- Closes one plain side of a drone's electronics bay against spray drift and fertiliser dust. It carries no flight load.
- Above and below are flat plates, 54 mm apart and 3 mm thick, drawn together by screws elsewhere.
- Each plate has two slots in line, centred 48 mm either side of the wall's middle. A slot is 3.2 mm wide, with a straight length of 30 mm and round ends.
- At each end stands a metal bracket with a slanting side. The clear length is 195 mm at the wall's inner face and 198.6 mm at its outer face.
- Nothing may stand proud of the plates' outer faces.
- Dealers must be able to replace it with hand tools.
- 900 a year.

The plates already clamp together, so the wall needs no screws of its own: it can stand in their slots. I rout it from 3 mm phenolic laminate, which needs no mould and leaves 0.2 mm of play in a 3.2 mm slot.

The body is 194 x 54 mm, about half a millimetre short of the bracket at each inner corner. Two 30 mm tabs on each long edge match the slots' straight length, so their square corners stay clear of the round ends. Over the tabs the wall measures 59.6 mm, which keeps each tab 0.2 mm below the plate's outer face.

A round cutter cannot leave a sharp inside corner, and a radius there would hold the plate off the wall's edge. A 3.4 mm relief beside each tab's root removes it. The outline is symmetrical, so the wall fits either way up and either way round.

Standing dry in its slots, the wall would not keep out spray and dust. Each end leaves a gap 54 mm high, 0.5 mm wide at the inner face and 2.3 mm at the outer; the eight reliefs are notches right through the wall, 3.4 mm wide and 1.7 mm deep; the long edges only touch the plates; and the slots leak round the tabs. So I seal it with neutral-cure silicone, which gives off no acid to corrode the electronics.

On two of a drone's three plain sides a leg's socket covers over half of one lower slot, so the lower slots are closed from inside. Before the upper plate goes on, run a bead along the foot of the wall's inner face, past each tab and its two reliefs. Once the plates are screwed down, run a bead from outside along all four edges of the wall, filling the end gaps and reliefs, then fill the upper slots over the tabs and wipe them flush with the plate's outer face. A dealer can cut it with a knife, and seals the new wall in the same way.

The model, in build123d:

```python
"""Side wall, drawn lying flat: x runs along it, y is its height and z its thickness, from the middle of one face."""

from build123d import *

CLEAR = {3: 3.4, 4: 4.5, 6: 6.6, 12: 12.2}  # ISO 273, medium, but for 12; this wall uses only the 3.4, for its cutter reliefs
PLATE_T = 3
BODY_H = 54  # between the plates
WALL_L = 194
TAB_L = 30
TAB_X = 48
TAB_SPAN = BODY_H + 2 * PLATE_T - 0.4
CUT = Mode.SUBTRACT

with BuildPart() as wall:
    with BuildSketch():
        Rectangle(WALL_L, BODY_H)
        with GridLocations(2 * TAB_X, 0, 2, 1):
            Rectangle(TAB_L, TAB_SPAN)
            with GridLocations(TAB_L + 2.4, BODY_H, 2, 2):  # cutter reliefs at the tabs' roots, filled with silicone in fitting
                Circle(CLEAR[3] / 2, mode=CUT)
    extrude(amount=PLATE_T)

result = wall.part
```
